The fixed ring of a planetary stage in a servo gearhead. Positions are in mm along the axis, from the motor's rear face.

- It sits in a steel sleeve of 58.00 bore and 64.97 outside. The sleeve may be drilled anywhere behind 107, and a 65 mm motor bore closes round it later.
- Planets: three of 48 teeth, module 0.5, 20°, shift −0.4, on a radius of 15, from 93.2 to 101.2. The sun has 12 teeth.
- A carrier disc, 43 across, turns inside it from 101.8 to 107.3.
- Behind: a closing washer with its face at 93.1.
- In front: the outer ring of a 58 mm bearing at 107.9, with a selected shim of 0.2 to 0.4 between.
- Peak torque on the ring is 20 N m. The bearing also pushes it back with 600 N.
- 1,500 a year, running in grease.

Sun and planets give the tooth count: 12 + 2 × 48 = 108. The roots lie at 54.85 mm, which leaves a wall of 1.57 mm inside the 58 mm sleeve. That is too thin for axial screws, so three 3 mm dowel pins go in radially through sleeve and ring at 104.5 mm.

At the peak each pin takes 20 / (3 × 0.029) = 230 N from torque and 200 N from the push. On a 1.49 mm wall that is about 68 MPa, easy for 42CrMo4 without hardening. The ring's holes are 3.03 mm, so that all three pins go in; retaining compound fills the play.

The ring is turned, then broached. Its teeth are 8.5 mm long. In front of them the bore opens to 55 mm, just clear of the roots, so the broach passes through.

At 14.5 mm long it also serves as the spacer that backs the shim and bearing.

CAD program (FreeCAD, mm):

```python
"""Input ring gear."""

import math
import FreeCAD as App
import Part
from FreeCAD import Vector

EDGE = 0.3  # broken edges
SLIP = 0.03  # play of a dowel in its sliding hole


class Stage:
    """A planetary stage: its module, its tooth counts, the planets' width, and what comes off each tooth for backlash."""

    def __init__(self, module, sun, planet, ring, width, backlash):
        self.module, self.sun, self.planet, self.ring = module, sun, planet, ring
        self.width, self.backlash = width, backlash

    ring_tip_d = property(lambda s: s.module * (s.ring - 2))
    ring_root_d = property(lambda s: s.module * (s.ring + 2.5 - 2 * SHIFT))


INPUT = Stage(module=0.5, sun=12, planet=48, ring=108, width=8, backlash=0.025)
PRESSURE_ANGLE = 20
SHIFT = 0.4
FLOAT = 0.1  # end play beside each planet
GEAR_WALL, THRUST_T = 92, 0.5
WASHER_T = 1
INPUT_RING_Z = GEAR_WALL + FLOAT + WASHER_T
INPUT_PLANET_Z = INPUT_RING_Z + FLOAT
CARRIER_Z = INPUT_PLANET_Z + INPUT.width + FLOAT + THRUST_T
CARRIER_T = 5.5
INPUT_RING_PLAY, INPUT_RING_BORE = 0.02, 55
RING_PIN, RING_PIN_Z, RING_PINS = (3, 5), 104.5, 3  # radial pins hold the input ring; the motor's bore shuts them in
RING_PIN_HOLE = RING_PIN[0] + SLIP
SHIM_T = 0.3  # chosen from 0.2 to 0.4, to preload the two output bearings by 0.02 to 0.05
CARRIER_BEARING = (45, 58, 7)
CHEEK_Z = CARRIER_Z + CARRIER_T + THRUST_T + FLOAT


def turned(rows):
    """A solid of revolution from rows of (diameter, z)."""
    points = [Vector(d / 2, 0, z) for d, z in rows]
    profile = Part.Face(Part.makePolygon(points + points[:1]))
    return profile.revolve(Vector(0, 0, 0), Vector(0, 0, 1), 360)


def bored(rows):
    """All that lies inside these rows: a shaft, or the room in a bore."""
    return turned([(0, rows[0][1]), *rows, (0, rows[-1][1])])


def radial(angle, r, z=0):
    """A place at r from the axis."""
    a = math.radians(angle)
    return Vector(r * math.cos(a), r * math.sin(a), z)


def arc(r, start, end):
    """An arc about the axis, between two angles."""
    return Part.Arc(radial(start, r), radial((start + end) / 2, r), radial(end, r)).toShape()


def involute_outline(module, teeth, shift, tip_d, root_d, thin, turn=0):
    """A spur gear's outline with a tooth on +x; thin comes off each tooth at the pitch circle."""
    alpha, pitch_r = math.radians(PRESSURE_ANGLE), module * teeth / 2
    base_r, involute = pitch_r * math.cos(alpha), lambda a: math.tan(a) - a
    at_base = (module * (math.pi / 2 + 2 * shift * math.tan(alpha)) - thin) / (2 * pitch_r) + involute(alpha)
    start_r = max(base_r, root_d / 2)
    flank = [(r, math.degrees(at_base - involute(math.acos(base_r / r))))
             for r in (start_r + (tip_d / 2 - start_r) * t for t in (0, 0.1, 0.35, 0.65, 1))]
    foot, tip, step = flank[0][1], flank[-1][1], 360 / teeth

    def side_edges(middle, side):
        """One side of a tooth, from its root to its tip."""
        edges = []
        if start_r > root_d / 2:
            angle = middle + side * foot
            edges.append(Part.LineSegment(radial(angle, root_d / 2), radial(angle, start_r)).toShape())
        curve = Part.BSplineCurve()
        curve.interpolate([radial(middle + side * a, r) for r, a in flank])
        edges.append(curve.toShape())
        return edges

    rim = []
    for k in range(teeth):
        middle = turn + k * step
        rim += side_edges(middle, -1)
        rim.append(arc(tip_d / 2, middle - tip, middle + tip))
        rim += reversed(side_edges(middle, 1))
        rim.append(arc(root_d / 2, middle + foot, middle + step - foot))
    return Part.Face(Part.Wire(rim))


def mesh_turn(stage, teeth):
    """A planet with an even count, and its ring, stand half a tooth round, so that a gap faces the sun's tooth."""
    return 0 if stage.planet % 2 else 180 / teeth


def ring_outline(stage):
    """The room inside a ring gear's teeth."""
    return involute_outline(stage.module, stage.ring, -SHIFT, stage.ring_root_d, stage.ring_tip_d,
                            -stage.backlash, mesh_turn(stage, stage.ring))


def blank(d, width, bevel):
    """Rows of a disc with both edges bevelled."""
    return [(d - 2 * bevel, 0), (d, bevel), (d, width - bevel), (d - 2 * bevel, width)]


CARRIER_SEAT_D = CARRIER_BEARING[1]
INPUT_RING_D, INPUT_RING_END, INPUT_TEETH_END = CARRIER_SEAT_D - INPUT_RING_PLAY, CHEEK_Z - SHIM_T, CARRIER_Z - 2 * FLOAT
INPUT_RING_OUTSIDE = [(d, INPUT_RING_Z + z) for d, z in blank(INPUT_RING_D, INPUT_RING_END - INPUT_RING_Z, EDGE)]
INPUT_RING_INSIDE = [(INPUT_RING_BORE, INPUT_RING_END), (INPUT_RING_BORE, INPUT_TEETH_END)]
RING_PIN_ANGLES = [90 + k * 360 / RING_PINS for k in range(RING_PINS)]

ring = bored(INPUT_RING_OUTSIDE).cut(bored(INPUT_RING_INSIDE))

teeth_room = ring_outline(INPUT).translated(Vector(0, 0, INPUT_RING_Z))
ring = ring.cut(teeth_room.extrude(Vector(0, 0, INPUT_TEETH_END - INPUT_RING_Z)))

# the pin holes run 1 mm out past the rim
for a in RING_PIN_ANGLES:
    inner_end = radial(a, INPUT_RING_D / 2 - RING_PIN[1], RING_PIN_Z)
    ring = ring.cut(Part.makeCylinder(RING_PIN_HOLE / 2, RING_PIN[1] + 1, inner_end, radial(a, 1)))

result = ring
Part.show(result)
```
